- The collar sits near the lower end of a robot's vertical tool shaft. It carries the ring that ends upward travel, and a short rubber bellows that hides it.
- Heights are from the shaft's lower end. Shaft Ø20; the lowest 14 mm belong to the tool.
- Two flats on the shaft, 90° apart, 8 mm long and 0.7 deep, centred at 19.
- Stop ring: polyurethane, Ø27 × 8, on the shaft above the collar. It must touch a fixed sleeve 2 mm past the top of the stroke, where the sleeve's end is at 70.
- Bellows: lip 1.2 thick with a Ø34 bore, its underside at 42; Ø28 clear inside its folds.
- Force into the stop: 390 N from the drive.
- In view, handled often; 600 a year.

The stop sets the length. Sleeve at 70, less 2 mm of overrun and 8 mm of ring, puts the collar's top at 60. Its foot is at 14, above the tool, so it is 46 mm long.

The top is a Ø27 neck that backs the whole ring and clears the bellows' folds. After its chamfer, 226 mm² takes 390 N at 1.7 MPa. Below it a Ø37 bead holds the lip in a Ø34 groove, 1.3 wide.

Two M5 set screws bear on the flats. If they slip, they meet the flats' ends after 1.5 mm. The body is Ø43, then Ø45, with two shallow grooves round it.

It is turned from 303 stainless and polished, since hands touch it and paint would wear. The drawback is about 0.3 kg that rides with every lift.

The model, in FreeCAD:

```python
"""Tip collar, its foot on z = 0, 14 above the shaft's lower end.

TIP_Z and SLEEVE_END are heights above the robot's foot; at the top of the stroke the shaft's lower end is at 74 there.
"""

import FreeCAD as App
import Part
from FreeCAD import Vector
from math import cos, radians, sin

LEAD_IN = 0.5
QUILL_D = 20
SLEEVE_END = 144
TIP_Z, TIP_D, TIP_LOWER_D, TIP_H, TIP_STEP, TIP_LINE, TIP_SCREW, TIP_ANGLE = 88, 45, 43, 28, 15, 10, 5, -82
TIP_NECK = 34
TIP_BEAD = 37
OVERRUN, CUSHION_D, CUSHION_H = 2, 27, 8  # just past the top of the stroke the polyurethane ring meets the sleeve
TIP_LONG = SLEEVE_END - OVERRUN - CUSHION_H - TIP_Z


def turned(points):
    """Revolves a half section (radius, z) about Z."""
    corners = [Vector(r, 0, z) for r, z in points]
    face = Part.Face(Part.makePolygon(corners + corners[:1]))
    return face.revolve(Vector(0, 0, 0), Vector(0, 0, 1), 360)


TIP_SCREW_ANGLES = (TIP_ANGLE, TIP_ANGLE + 90)
LINE_W = 0.8
LINE_DEEP = 0.5


def turned_groove(r, z, width, deep):
    return turned([(r - deep, z), (r + 1, z), (r + 1, z + width), (r - deep, z + width)])


NECK_W, BEAD_H = 1.3, 1.5
BEAD_TOP = TIP_H + NECK_W + BEAD_H
TIP = [
    (QUILL_D / 2, 0),
    (TIP_LOWER_D / 2 - LEAD_IN, 0),
    (TIP_LOWER_D / 2, LEAD_IN),
    (TIP_LOWER_D / 2, TIP_STEP),
    (TIP_D / 2, TIP_STEP),
    (TIP_D / 2, TIP_H),
    (TIP_BEAD / 2, TIP_H),
    (TIP_BEAD / 2, BEAD_TOP - LEAD_IN),
    (TIP_BEAD / 2 - LEAD_IN, BEAD_TOP),
    (CUSHION_D / 2, BEAD_TOP),
    (CUSHION_D / 2, TIP_LONG),
    (QUILL_D / 2 + LEAD_IN, TIP_LONG),
    (QUILL_D / 2, TIP_LONG - LEAD_IN),
]

part = turned(TIP)
part = part.cut(turned_groove(TIP_BEAD / 2, TIP_H, NECK_W, (TIP_BEAD - TIP_NECK) / 2))
for z in (TIP_LINE, TIP_STEP - LINE_W):
    part = part.cut(turned_groove(TIP_LOWER_D / 2, z, LINE_W, LINE_DEEP))
for angle in TIP_SCREW_ANGLES:
    way = Vector(cos(radians(angle)), sin(radians(angle)), 0)
    part = part.cut(Part.makeCylinder(5 / 2, TIP_LOWER_D / 2 + 1, Vector(0, 0, TIP_SCREW), way))

result = part.removeSplitter()
Part.show(result)
```
